A child switches a small walking toy on by pressing its head, and this plate is what the switch sits on. The switch body is 18 mm long and 12 mm wide, with end tabs that reach 16.8 mm from its centre and take 2.3 mm screws 26.5 mm apart. Below, two side panels 2.5 mm thick run parallel to the switch's length, 10.65 mm to each side of the same centre, each with a central tab 8 mm long and 2.1 mm high, slit for a screw with a 5 mm flange. Between the panels a plywood yoke, 33.5 mm long, 9 mm wide and 2.5 mm thick, lies against the plate's underside; the switch's screws are 6 mm long and cut into it too, through pilot holes at the same 26.5 mm. The thumb may press with 50 N. Crank arms pass 25.5 mm from the centre. We need 20,000 a year.

The plate has to span two panels, carry a thumb and hold two small screws. I laser-cut it from 2.5 mm plywood. Under 50 N in the middle of a 21.3 mm span, the section through the screw holes bends at 50 × 21.3/4 ÷ (31.4 × 2.5²/6) = 8 MPa, which is low for plywood.

It is 35 mm long, so the switch's tabs end 0.7 mm inside its edge. At 30 mm wide it leaves about 3 mm of wood outside each slot and stays well clear of the arms.

The slots are 8.3 × 2.8 mm, and the tabs end 0.4 mm below the top face, so the flanges clamp the plate down. Those flanges clear the switch body by about 2 mm. Two 1.8 mm pilot holes let the switch's screws cut their own thread, through this plate and on into the yoke, which raises their hold from 2.5 to 4.3 mm of wood: of their 6 mm, 0.7 mm passes the switch's tab and the lead clamped under the head, and the last 1 mm is point. The corners have a 4 mm radius because hands reach for this part most.

The model, in OpenSCAD:

```openscad
// Top plate.

$fn = 96;

SCREW_PILOT = 1.8;
PLY = 2.5;  // basswood model-making plywood
PLATE_R = 4;
TAB_W = 8;
SLOT_PLAY = 0.3;
TOP_L = 35;
TOP_W = 30;
CASE_T = 18.8;
SWITCH_SCREW_PITCH = 26.5;
PANEL_Y = (CASE_T + PLY) / 2;  // both panels lie against the gearbox

module rounded_rectangle(length, width, r) {
    offset(r = r)
        square([length - 2 * r, width - 2 * r], center = true);
}

module plate() {
    linear_extrude(height = PLY)
        difference() {
            rounded_rectangle(TOP_L, TOP_W, PLATE_R);

            for (y = [-PANEL_Y, PANEL_Y])
                translate([0, y])
                    square([TAB_W + SLOT_PLAY, PLY + SLOT_PLAY], center = true);

            for (x = [-SWITCH_SCREW_PITCH / 2, SWITCH_SCREW_PITCH / 2])
                translate([x, 0])
                    circle(d = SCREW_PILOT);
        }
}

plate();
```
